- Two fingers turn a small laboratory valve with this part, and read its setting from across the bench.
- It goes through the valve plug's head, a 13.6 mm round of PTFE. The hole is square to the plug's axis and entered from above.
- Hole, measured from the plug's axis: 7 mm wide from the top down to 1.5 mm below the axis; 6.6 mm wide down to 5.5 mm below; then 7 mm wide to the underside.
- The head can stretch by about 5% without damage.
- It must stay in for good, without glue or loose parts.
- Moment: up to 200 N mm, perhaps from a push on one end only.
- Room: up to 23 mm to each side of the plug's axis.
- Splashes of solvent and acid, 0 to 110 °C in use; autoclaved at 121 °C in the plug, with the valve taken apart; nothing that traps liquid.
- Plastic mouldings thicker than 4.5 mm sink.
- 3,000 needed yearly.

A bar that fills a 7 mm hole is too thick to mould without sinks, and coring it would leave pockets for liquid. So it is solid, turned from red polypropylene rod in two chuckings. This plastic also bears the autoclave.

It is 39 mm long. A push on one end takes 200 / 19.5 = 10.3 N, which bends the 6 mm arm with about 5 MPa, low for this plastic.

The middle does the fastening. A 7.1 mm seat presses into the 7 mm hole until its shoulder stands on the narrow land. A 6.9 mm barb, having stretched the land by 4.5%, snaps out beneath it with 0.1 mm of play. Between them a 6.7 mm waist fills the land, so seat and waist share the turning load.

Each arm has two grip beads, 6.6 and 6.1 mm across, with sloped flanks. The larger is no wider than the land, so the lower arm passes through without stretching it.

The model, in CadQuery:

```python
"""Handle."""

from math import cos, radians, tan
import cadquery as cq

BLEND_R = 4
HEAD_D = 13.6
SEAT_D = 7  # the handle's hole: a seat above, a recess for the barb below
LAND_D = 6.6  # the land between them, which lets the beads pass and holds the handle both ways
LAND_TOP = -1.5
LAND_BOTTOM = -5.5
HANDLE_LENGTH = 39
HANDLE_PRESS = 0.1
SEAT_LEAD_IN = 0.6
SEAT_EDGE = 0.1
BARB = 0.15  # a side over the land: as far as the closed PTFE head can stretch
BARB_PLAY = 0.1
BARB_CREST = 0.4
ARM_D = 6
ARM_START = 9
ARM_END_D = 5.4
ARM_END_R = 2.6
BEADS = [(11.5, 6.6), (15.5, 6.1)]  # place and diameter
BEAD_R = 0.7
BEAD_FLANK = 35
BEAD_ROOT_R = 0.4


def section(corners):
    """A half section from its corners (r, z); a third number rounds that corner."""
    points = [c[:2] for c in corners]
    sketch = cq.Sketch().polygon([*points, points[0]])
    for r, z, radius in (c for c in corners if len(c) == 3):
        sketch = sketch.reset().vertices(cq.selectors.NearestToPointSelector((r, z, 0))).fillet(radius)
    return sketch.reset()


def to_axis(corners):
    """An outline closed square to the axis at both ends."""
    return [(0, corners[0][1]), *corners, (0, corners[-1][1])]


def arm_outline():
    """Corners (r, z) of the handle's upper arm with its two beads, from its root to its end."""
    end, flank = HANDLE_LENGTH / 2, radians(BEAD_FLANK)
    slope = (ARM_END_D - ARM_D) / 2 / (end - ARM_START)
    corners = [(ARM_D / 2, ARM_START, BLEND_R)]
    for z, d in BEADS:
        foot, peak = ARM_D / 2 + slope * (z - ARM_START), d / 2 + BEAD_R * (1 / cos(flank) - 1)
        half = (peak - foot) / tan(flank)
        corners += [(foot - slope * half, z - half, BEAD_ROOT_R), (peak, z, BEAD_R), (foot + slope * half, z + half, BEAD_ROOT_R)]
    return [*corners, (ARM_END_D / 2, end, ARM_END_R)]


def handle_middle():
    """Corners (r, z) of the handle inside the plug's head, from below."""
    seat_r, barb_r, catch = (SEAT_D + HANDLE_PRESS) / 2, LAND_D / 2 + BARB, LAND_BOTTOM - BARB_PLAY
    waist_r = (LAND_D + HANDLE_PRESS) / 2
    return [
        # The barb passes the seat freely and snaps out under the land
        (barb_r, catch - BARB_CREST),
        (barb_r, catch),
        # The waist fills the land, which stays a little wider once the barb has passed
        (waist_r, catch),
        (waist_r, LAND_TOP),
        # The seat is pressed in until its shoulder stands on the land
        (seat_r - SEAT_EDGE, LAND_TOP),
        (seat_r, LAND_TOP + SEAT_LEAD_IN),
        (seat_r, HEAD_D / 2),
    ]


lower_arm = [(r, -z, radius) for r, z, radius in reversed(arm_outline())]
handle = (
    cq.Workplane("XZ")
    .placeSketch(section(to_axis([*lower_arm, *handle_middle(), *arm_outline()])))
    .revolve(360, (0, 0, 0), (0, 1, 0))
)

result = handle
```
